Heavy copper bars cross a substation's transformer room about 1.8 m above its floor, and their insulating support has to hang from the building. The nearest structure is a level 80 x 80 mm steel beam. The support is a plate 560 mm wide; its rear face stands 390 mm in front of the beam's face, and it takes two M10 bolts, 400 mm apart and 35 mm below the beam's top, that can be reached only from the front. The support brings about 600 N of weight. Live bars at 400 V pass below, with their upper faces 110 mm under the beam's top. Forty are needed each year.

The job is a bracket with 390 mm reach that keeps well above live copper. I fold it from one 6 mm S235 plate, 560 mm wide like the support, and paint it with the frame.

The rear flange, 73 mm deep, lies against the beam's face for welding. The front flange, 63 mm deep, backs the support and ends 50 mm above the bars. Because the bolts can be turned only from the front, its two holes are tapped M10 and need no nuts.

The flat top carries the load as a cantilever: 600 x 400 / (560 x 6² / 6) = 71 MPa at the beam. It is more flexible than strong. With the whole 600 N on it, the front would drop about 6 mm, and the bars cannot be set to height afterwards: the support's 11 mm holes give the M10 bolts only 0.5 mm either way. The shelf must therefore be welded on 6 mm high, with its top 9 mm above the beam's instead of 3 mm, so that the load brings the support down to its place.

The model, in OpenSCAD:

```openscad
// Bridge shelf.
// x is measured from its middle, y from the middle of the building and z from the building's foot.
// The beam's face is at y = 515 and its top at z = 2060; the front is toward -y.

$fn = 96;

GATE_Y = -375;
GAUGE = 820;  // transformer rails
TRACK_Y = [GATE_Y - GAUGE / 2, GATE_Y + GAUGE / 2];
REAR_JOISTS = [for (y = [600, 1200, 1955, 2710]) TRACK_Y[1] + y];
LV_WALL = REAR_JOISTS[0];
PARTITION_T = 80;
STUD = 80;
BRIDGE_SUPPORT_Y = [115, 350];
SHELF_W = 560;
SHELF_T = 6;
SHELF_Z = 2060;
SHELF_BOLTS = [[-200, 2025], [200, 2025]];
SHELF_ROOT = LV_WALL - PARTITION_T / 2 - STUD;
SUPPORT_T = 20;

BEND_R = 8;  // inside radius
BOLT_D = 10;

front = BRIDGE_SUPPORT_Y[0] + (SUPPORT_T + SHELF_T) / 2;
rear = SHELF_ROOT - SHELF_T / 2;

function arc(centre, r, start, end, steps = $fn / 4) =
    [for (i = [0 : steps])
        let (a = start + (end - start) * i / steps)
        centre + r * [cos(a), sin(a)]];

// Section of the folded strip, in y and z; front and rear are the middles of its legs.
module section() {
    middle_r = BEND_R + SHELF_T / 2;
    outer_r = BEND_R + SHELF_T;
    front_bend = [front + middle_r, SHELF_Z - middle_r];
    rear_bend = [rear - middle_r, SHELF_Z - middle_r];

    polygon(concat(
        [[front - SHELF_T / 2, SHELF_Z - 60]],
        arc(front_bend, outer_r, 180, 90),
        arc(rear_bend, outer_r, 90, 0),
        [[rear + SHELF_T / 2, SHELF_Z - 70], [rear - SHELF_T / 2, SHELF_Z - 70]],
        arc(rear_bend, BEND_R, 0, 90),
        arc(front_bend, BEND_R, 90, 180),
        [[front + SHELF_T / 2, SHELF_Z - 60]]
    ));
}

difference() {
    rotate([90, 0, 90])
        linear_extrude(height = SHELF_W, center = true)
            section();

    for (bolt = SHELF_BOLTS)
        translate([bolt[0], front, bolt[1]])
            rotate([90, 0, 0])
                cylinder(d = BOLT_D, h = 2 * SHELF_T, center = true);
}
```
